Base covers and a camera on a serving robot need fixing points below two horizontal steel decks. One piece should serve all eight places on each robot, so 16,000 are needed a year.

Measure from the line where the deck's underside meets the vertical plane on which the cover or camera seats.

- The deck has two 4.5 mm holes, 11 mm apart, 16 mm behind that plane. M4 × 10 screws come down through it; the decks are 5 and 6 mm thick.
- Under the lower deck, an M4 screw enters horizontally 34 mm down.
- Under the upper deck, an M4 screw enters 21.5 mm down.
- No spanner reaches behind or below once the robot is built.
- A guest's knee may put 100 N on the cover at the screw.
- Dry indoor air, inside the covers.

With no room for a spanner, all four holes have to be threads in the piece itself. A simple angle does that: one bend in 4 mm mild steel, laser-cut, with M4 threads one diameter long. At 16,000 a year a single bend also keeps the handling short.

Both horizontal threads, 21.5 and 34 mm down, are in every bracket. The spare one costs a moment's tapping and saves a second part number.

The angle is 22 mm wide and 42 mm tall, with a foot that reaches 23 mm back. A knee's 100 N at 34 mm makes 3.4 N·m. At the foot's screw line two threads leave 14 mm of width, so the stress is 3,400/(14 × 4²/6) = 91 N/mm², against a yield of 235.

The free corners are rounded to 4 mm and the edges tumbled, since hands reach past them. Zinc plating is enough for dry air, and leaves the threads usable.

CAD program (OpenSCAD, mm):

```openscad
// Cover bracket. It hangs under a deck; a cover or a camera is screwed to its face at y = 0.

$fn = 96;
eps = 0.01;

SERVICE_SCREW_Z = 333.5;
CAP_Z = 118;
TRAY_Z = 358;
STIFFENER_T = 2;
DECK_Z = 152;
FRAME_T = 5;
BRACKET_T = 4;
TOP_Z = TRAY_Z + STIFFENER_T - FRAME_T;
CLEAT_W = 22;
CLEAT_FOOT = 23;
CLEAT_LEG = 42;
CLEAT_SCREWS = [[-5.5, 16], [5.5, 16]];
CLEAT_HOLES = [TOP_Z - SERVICE_SCREW_Z, DECK_Z - CAP_Z];

t = BRACKET_T;
half = CLEAT_W / 2;

// A leg's outline, which runs toward -y and has two round corners at its end.
module leg(length, r = 4) {
    hull() {
        translate([-half, -length + r]) square([CLEAT_W, length - r + eps]);
        for (x = [-half + r, half - r])
            translate([x, -length + r]) circle(r);
    }
}

// The area behind the sheet's outer face, at that depth; its corner follows the bend.
module behind(depth) {
    hull() {
        translate([-2 * t, -2 * t]) circle(2 * t - depth);
        polygon([
            [-CLEAT_FOOT - depth, -depth],
            [-CLEAT_FOOT - depth, -CLEAT_LEG - depth],
            [-depth, -CLEAT_LEG - depth]
        ]);
    }
}

// The bent sheet, wider than the bracket.
module sheet() {
    rotate([90, 0, 90])
        linear_extrude(CLEAT_W + 2, center = true)
            difference() {
                behind(0);
                behind(t);
            }
}

difference() {
    intersection() {
        sheet();
        // foot, seen from above
        translate([0, 0, -CLEAT_LEG - eps])
            linear_extrude(CLEAT_LEG + 2 * eps) leg(CLEAT_FOOT);
        // leg, seen from the front
        translate([0, eps, 0])
            rotate([90, 0, 0])
                linear_extrude(CLEAT_FOOT + 2 * eps) leg(CLEAT_LEG);
    }
    for (p = CLEAT_SCREWS)
        translate([p[0], -p[1], -t - eps])
            cylinder(d = 4, h = t + 2 * eps);
    for (d = CLEAT_HOLES)
        translate([0, eps, -d])
            rotate([90, 0, 0])
                cylinder(d = 4, h = t + 2 * eps);
}
```
